- Carries the rubber tyre of a pipe crawler's wheel. Datum: the wheel's inner side, z = 0, with z pointing outboard.
- Tyre: 13.5 mm wide on the wheel, bore 50.8 mm before fitting; over the first 1.2 mm from the inner side its bore steps out to 53.8. It must not creep or come off.
- Hub cover: a disc that closes the wheel at z = 13.5. It centres in a 40 mm bore with a spigot 2.5 mm long, and has six M3 clearance holes on a 46 mm circle. Its screws reach 6.3 mm past that face.
- A drive flange of 32 mm and a fixed boss of 25 mm stand inside the wheel and must stay clear.
- Wheel load 30 N, torque up to 1.3 N m, in water and grit.
- 800 a year.

This can be an open ring, because the hub cover brings in the torque and the centring. I turn it from thick-walled 6061-T6 tube, which saves boring out a solid bar, and anodise it against the water.

The tyre's seat is 52 mm, so the rubber is stretched by 1.2 mm and grips. A lip of 55 mm, 2 mm thick, fills the step in the tyre's bore. The step is only 1.2 mm deep, so closing the cover squeezes the rubber by 0.8 mm against the lip.

Between the 40 mm bore and the seat there are 6 mm of wall. The 46 mm screw circle runs down its middle and leaves 1.5 mm of metal on each side of an M3 thread. The threads are blind and 8 mm deep, enough for the 6.3 mm of screw, and keep grit out from the inner side.

The model, in CadQuery:

```python
"""Rim."""

import cadquery as cq

TAP_DRILL = {3: 2.5, 4: 3.3, 5: 4.2, 8: 7}
EDGE, LEAD = 0.5, 0.3  # chamfers on outer edges and on lead-ins
TYRE_W = 13.5
RIM_D, RIM_BORE_D, RIM_LIP_D, RIM_LIP_T = 52, 40, 55, 2
RIM_THREAD, RIM_DRILL = 8, 9
OUTER_PCD = 46
OUTER_SCREWS = 6


def section(points):
    """Half section through the z axis, from (radius, z) corners."""
    return cq.Workplane("XZ").polyline(points).close()


def blind_thread(d, thread, drill):
    """The room of a blind tapped hole that goes down from z = 0."""
    return (
        cq.Workplane("XY")
        .circle(d / 2)
        .extrude(-thread)
        .union(cq.Workplane("XY").circle(TAP_DRILL[d] / 2).extrude(-drill))
    )


bore, seat, lip = RIM_BORE_D / 2, RIM_D / 2, RIM_LIP_D / 2
rim = section([(bore + EDGE, 0), (lip - EDGE, 0), (lip, EDGE), (lip, RIM_LIP_T), (seat, RIM_LIP_T), (seat, TYRE_W - EDGE),
               (seat - EDGE, TYRE_W), (bore + LEAD, TYRE_W), (bore, TYRE_W - LEAD), (bore, EDGE)]).revolve(360, (0, 0), (0, 1))

screw = blind_thread(3, RIM_THREAD, RIM_DRILL).val()
screws = (
    cq.Workplane("XY", origin=(0, 0, TYRE_W))
    .polarArray(OUTER_PCD / 2, 0, 360, OUTER_SCREWS)
    .eachpoint(lambda loc: screw.moved(loc), combine=False)
)

result = rim.cut(screws)
```
